Sixteen watts from a switch chip must reach the wall of a fanless outdoor case, 4,000 units a year. The chip is 27 x 27 mm and its face looks at a milled seat, 48 x 30, that lies 22 mm away; a soft pad, 1.5 thick, lies against the chip and should end up squeezed by 10 to 30%. The seat has two M3 threads, 18.45 either side of the chip's middle, and board posts 6 mm thick stand at 19 and 21 mm from that middle in the two directions.

A gap of 22 mm is too much for any pad, so solid aluminium fills it and a thin pad takes up the tolerance. At 20.9 tall the block leaves 1.1 for the pad, a squeeze of 27%.

The stem is 28 x 28, just over the chip's size. In 6063 it costs 16 x 0.0209 / (200 x 0.000784) = 2 K.

A foot, 46 x 28 and 4 thick, carries the two screws beside the stem, where their heads clear it by over 1.5 mm. It also spreads the heat on the seat, and stays clear of the posts. The foot is milled flat and bedded in thermal paste.

The T section runs straight through, so the block is sawn from an extruded bar, faced on both sides and drilled 3.4.

The model, in FreeCAD:

```python
"""Heat block. Bridges from the switch chip to the chassis. Its milled foot is bedded in thermal paste, which is not drawn"""

import FreeCAD as App
import Part
from FreeCAD import Vector

FIN_PITCH = 12.3
BOARD_Z = 20
CHIP = (27, 3)
BLOCK = 28
BLOCK_FOOT = (46, 4)
BLOCK_SCREW = 1.5 * FIN_PITCH
BLOCK_Z = -5
CHIP_PAD = 1.5
CHIP_SQUEEZE = 0.25
BLOCK_TOP = round(BOARD_Z - CHIP[1] - CHIP_PAD * (1 - CHIP_SQUEEZE), 1)


foot = Part.makeBox(
    BLOCK_FOOT[0], BLOCK, BLOCK_FOOT[1], Vector(-BLOCK_FOOT[0] / 2, -BLOCK / 2, 0)
)
for x in (-BLOCK_SCREW, BLOCK_SCREW):
    foot = foot.cut(Part.makeCylinder(3.4 / 2, BLOCK_FOOT[1], Vector(x, 0, 0)))

block = foot.fuse(
    Part.makeBox(BLOCK, BLOCK, BLOCK_TOP - BLOCK_Z, Vector(-BLOCK / 2, -BLOCK / 2, 0))
).removeSplitter()

result = block
Part.show(result)
```
